A 100 W servo motor needs 20,000 shafts a year to carry its rotor and encoder and to drive the user's coupling at up to 4500 rpm. Measured rearward from the mounting face, the output end is 8 h6 out to -25 mm with a 3 x 3 x 14 mm key starting 2 mm from the tip; a bearing with 8 mm bore sits at 1 to 8 mm and one with 6 mm bore at 63.5 to 69.5 mm, while two rotor cores with 10 H6 bores fill 13 to 55 mm, pressed on from behind, between loose rings of 12.6 mm (front) and 10.1 mm bore. An encoder nut with a 6 mm bore 2.3 mm deep clamps the rear bearing by an M3 stud in the shaft's end; loads are 78 N across at -20 mm, 54 N along either way and 0.955 N m.

Bending peaks in the front bearing: 78 N x 24.5 mm on 8 mm diameter gives 38 MPa, which C45 carries easily. I turn it from bar, mill the keyway and grind the seats.

The diameters rise to a stop and fall again behind it, so each piece goes on from its own end. The 12.5 mm stop ends at 13 mm and takes the force of pressing the cores. Ahead of it an 11 mm collar locates the front bearing. The core seat is 10 p6, which is 0.006 to 0.024 mm tight in the cores.

Behind the cores a 9 mm neck makes the shoulder for the rear bearing. The shaft ends 2 mm past that bearing, so the nut is centred on it but clamps the ring before it bottoms. The M3 thread is 5.5 mm deep for half of an 8 mm stud. The keyway is 2.973 mm wide, so it grips the key, and 1.8 mm deep.

CAD program (FreeCAD, mm):

```python
"""Shaft. z = 0 lies in the mounting face."""

import FreeCAD as App
import Part
from FreeCAD import Vector
import math

FLANGE_L = 10
FRAME_L = 53.5
FRAME_AT = FLANGE_L
BRACKET_AT = FRAME_AT + FRAME_L
LEAD_IN = 0.3
STACK_AT = 13.5
STACK_L = 41
ROW_L = 21
CORE_BORE = 10
ROTOR_AT = STACK_AT + STACK_L / 2 - ROW_L
SHAFT_D, SHAFT_OUT, KEY_W, KEY_L, KEY_SEAT, KEY_FROM_TIP, CENTRE_D = 8, 25, 3, 14, 1.8, 2, 2
KEYWAY_W = 2.973  # P9 is 2.969 to 2.994; held low, it grips the narrowest h9 key of 2.975
FRONT_BEARING, REAR_BEARING = (8, 22, 7, 12.5, 13), (6, 19, 6, 10.2, 10.7)  # 608 and 626: bore, outside, width, and where the rings meet
BEARING_GRIP, CORE_GRIP, SLIP = 0.005, 0.018, 0.02
WASHER_GAP = 1
COLLAR_D, STOP_D, STOP_AT, SEAT_END, NECK_D, TAIL_L = 11, 12.5, 9.5, 57, 9, 2  # the cores are pressed home on the stop
COLLAR_AT = WASHER_GAP + FRONT_BEARING[2]
HUB_AT = BRACKET_AT + REAR_BEARING[2]
STUD_D = 3
STUD_THREAD_L = 5.5
STUD_DRILL_L = 7.5


def drill_point(d):
    return d / 2 / math.tan(math.radians(59))


def lathe(profile):
    """A round body from its half section (r, z)."""
    points = [Vector(r, 0, z) for r, z in profile]
    face = Part.Face(Part.makePolygon(points + points[:1]))
    return face.revolve(Vector(0, 0, 0), Vector(0, 0, 1), 360)


def tapped_hole(d, pitch, thread, depth):
    """The room of a blind tapped hole, from z = 0 downward."""
    return stepped_hole(d, thread, d - pitch, depth)


def stepped_hole(d, length, core, depth):
    """The room of a blind hole that is opened up to d along length, from z = 0 downward."""
    return lathe([(0, 0), (d / 2, 0), (d / 2, -length), (core / 2, -length), (core / 2, -depth), (0, -depth - drill_point(core))])


def shaft_steps():
    """The shaft's diameters from the tip rearward: (diameter, from, to)."""
    return [(SHAFT_D - 0.004, -SHAFT_OUT, WASHER_GAP), (FRONT_BEARING[0] + BEARING_GRIP, WASHER_GAP, COLLAR_AT), (COLLAR_D, COLLAR_AT, STOP_AT), (STOP_D, STOP_AT, ROTOR_AT),
            (CORE_BORE + CORE_GRIP, ROTOR_AT, SEAT_END), (NECK_D, SEAT_END, BRACKET_AT), (REAR_BEARING[0] + BEARING_GRIP, BRACKET_AT, HUB_AT),
            (REAR_BEARING[0] - SLIP, HUB_AT, HUB_AT + TAIL_L)]


def keyway():
    """The room of the round-ended keyway, from the key's seat outward."""
    x, r = SHAFT_D / 2 - KEY_SEAT, KEYWAY_W / 2
    low = KEY_FROM_TIP - SHAFT_OUT
    high = low + KEY_L
    a, b = Vector(x, -r, low + r), Vector(x, r, low + r)
    c, d = Vector(x, r, high - r), Vector(x, -r, high - r)
    outline = Part.Wire([
        Part.Arc(a, Vector(x, 0, low), b).toShape(),
        Part.LineSegment(b, c).toShape(),
        Part.Arc(c, Vector(x, 0, high), d).toShape(),
        Part.LineSegment(d, a).toShape(),
    ])
    return Part.Face(outline).extrude(Vector(KEY_W, 0, 0))


steps, end = shaft_steps(), HUB_AT + TAIL_L
shaft = lathe([(0, -SHAFT_OUT), *[(d / 2, z) for d, *ends in steps for z in ends], (0, end)])
circles = [e for e in shaft.Edges if isinstance(e.Curve, Part.Circle)]
rims = [max((e for e in circles if abs(e.Curve.Center.z - z) < 0.01), key=lambda e: e.Curve.Radius) for z in (-SHAFT_OUT, STOP_AT, SEAT_END, end)]
shaft = shaft.makeChamfer(LEAD_IN, rims)
shaft = shaft.cut(keyway())
shaft = shaft.cut(lathe([(0, -SHAFT_OUT), (CENTRE_D / 2, -SHAFT_OUT), (0, CENTRE_D / 2 / math.tan(math.radians(30)) - SHAFT_OUT)]))  # centre hole
shaft = shaft.cut(tapped_hole(STUD_D, 0.5, STUD_THREAD_L, STUD_DRILL_L).translated(Vector(0, 0, end)))

result = shaft
Part.show(result)
```
